- One person pulls a sweeper's hopper out by this, rolls it to a skip and pushes it back. 300 a year.
- Datum: x from the machine's middle, y ahead of the rear axle, z above the floor.
- Hopper: the legs stand at x ±263, y −255. They are welded through its top sheet at z 367 and onto steel shelves at z 217.
- With the hopper home, the handle lies in a recess of the rear cover: floor at y −205, sides at x ±312, top at z 846. A block in the recess's middle rises to z 799 at y −255, and is 272 mm wide there.
- A gloved hand must reach the grip from behind, standing upright.
- Load: a 300 N jerk rearward at the middle of the grip.
- Knocks, grit, outdoor use.

One bent tube makes both legs and the grip, with two bends and no joint where hands go. I choose S235 tube of 22.2 × 1.9 mm, a good thickness to hold in a glove.

The grip's centre is at z 822, at a standing person's hand height. It leaves only 11 mm over the block below, so hands take it beside the block, with almost 39 mm to the recess's floor for fingers. But nothing keeps a hand off the middle, and there the tube crushes fingers against the block as the hopper is pushed home: they need 25 mm, and have 11. So I ask the rear cover's designer to bring the block's top down by 16 mm, to z 783 at y −255, which leaves them 25. The window in the block's rear face and the plate glued behind it must come down by 16 mm too: the plate reaches z 774, and would run into the lowered top, whose inside is at z 770 there. The handle suits the lower block as it is, but no sweeper may go out with the higher one.

The jerk bends the legs most where they enter the hopper's top: 300 N × 455 mm is 137 N m, or 68 for each leg. With a section modulus of 569 mm³ that is 120 MPa, about half of yield.

The legs run on through the top sheet to z 217, so the moment becomes a pair of forces 150 mm apart and doesn't tear the thin sheet. The bends have a 55 mm radius. Powder coating protects the tube.

The part in OpenSCAD (millimetres):

```openscad
// Handle.

$fn = 96;
eps = 0.01;

T2 = 1.9;
HANDLE_D = 22.225;
HANDLE_WALL = T2;
HANDLE_X = 263;
HANDLE_Y = -255;
HANDLE_Z = 822;
HANDLE_R = 55;
HANDLE_FOOT = 217;

// Round bar of radius r along the handle's centre line; its feet start at z = foot
module bent_bar(r, foot) {
    bend_x = HANDLE_X - HANDLE_R;
    bend_z = HANDLE_Z - HANDLE_R;

    translate([0, HANDLE_Y, 0]) {
        for (side = [0, 1])
            mirror([side, 0, 0]) {
                // leg
                translate([HANDLE_X, 0, foot])
                    cylinder(r = r, h = bend_z - foot + eps);
                // bend
                translate([bend_x, 0, bend_z])
                    rotate([90, 0, 0])
                        rotate_extrude(angle = 90)
                            translate([HANDLE_R, 0])
                                circle(r);
            }
        // grip
        translate([0, 0, HANDLE_Z])
            rotate([0, 90, 0])
                cylinder(r = r, h = 2 * (bend_x + eps), center = true);
    }
}

module handle() {
    difference() {
        bent_bar(HANDLE_D / 2, HANDLE_FOOT);
        bent_bar(HANDLE_D / 2 - HANDLE_WALL, HANDLE_FOOT - eps);
    }
}

handle();
```
